Two stick-on eyes give a classroom toy its face, and each needs a clear cover; the yearly number is 400,000. The cover is heat-sealed to a flat PET disc, 15 mm across, and must not reach beyond it. Under it a loose pupil, 9 mm across and 0.3 mm thick, has to slide at least 1.5 mm in every direction without turning over. Children will press on it and pick at its edge.

A clear, thin cover in this number is best formed from film. I take PET, the same as the disc, so that the two seal to each other, and form it over a polished button to keep it clear.

- **Flange:** 15 mm across, flush with the disc. Outside the 13.2 mm dome it leaves a ring about 0.9 mm wide, where the sealing tool can press.
- **Room inside:** 12.6 mm at the base gives the pupil about 1.7 mm to each side. The inner height of 3.1 mm is far less than the pupil's 9 mm, so it can't turn over.
- **Shape:** a shallow crown of 15 mm radius runs into steep sides, 3.4 mm high in all. The sides lean inward, so the film lifts off the button.

The film is 0.3 mm thick, and the flange stays so. Over the button the film's area grows about 1.5 times, from 137 to some 203 mm², so the dome's wall comes out at about 0.2 mm on average, and thinnest on the sides; the model draws it at an even 0.3 mm. The room inside follows the button and doesn't change. Whether the thinned dome springs back from a child's press is to be tested. How well the seal resists picking is to be tested.

The model, in OpenSCAD:

```openscad
// Eye dome.

$fn = 96;

EYE_D = 15;
DOME_D = 13.2;
DOME_H = 3.4;
DOME_T = 0.3;
CROWN_R = 15;
ARC_STEPS = 24;
eps = 0.01;

function heading(p, q) = atan2(q.y - p.y, q.x - p.x);

// Points of a clockwise arc from p to q that turns by the given angle, without p.
function arc(p, q, turn) =
    let (
        c = q - p,
        centre = (p + q) / 2 + [c.y, -c.x] / (2 * tan(turn / 2)),
        v = p - centre
    )
    [for (i = [1 : ARC_STEPS])
        let (a = -turn * i / ARC_STEPS)
        centre + [v.x * cos(a) - v.y * sin(a), v.x * sin(a) + v.y * cos(a)]];

// The dome as a solid that stands on z = 0; foot carries its flank on below that.
module blister(inset, foot = 0) {
    top = [0, DOME_H - inset];
    shoulder = [DOME_D / 2 - 1.5 - inset / 2, DOME_H - 0.9 - inset];
    flank = [DOME_D / 2 - 0.2 - inset, 1];

    crown_turn = 2 * asin(norm(shoulder - top) / 2 / CROWN_R);
    tangent = heading(top, shoulder) - crown_turn / 2;
    shoulder_turn = 2 * (tangent - heading(shoulder, flank));

    rotate_extrude()
        polygon(concat(
            [top],
            arc(top, shoulder, crown_turn),
            arc(shoulder, flank, shoulder_turn),
            [[DOME_D / 2 - inset + 0.2 * foot, -foot], [0, -foot]]
        ));
}

module dome() {
    difference() {
        union() {
            cylinder(d = EYE_D, h = DOME_T);
            blister(0);
        }
        blister(DOME_T, foot = eps);
    }
}

dome();
```
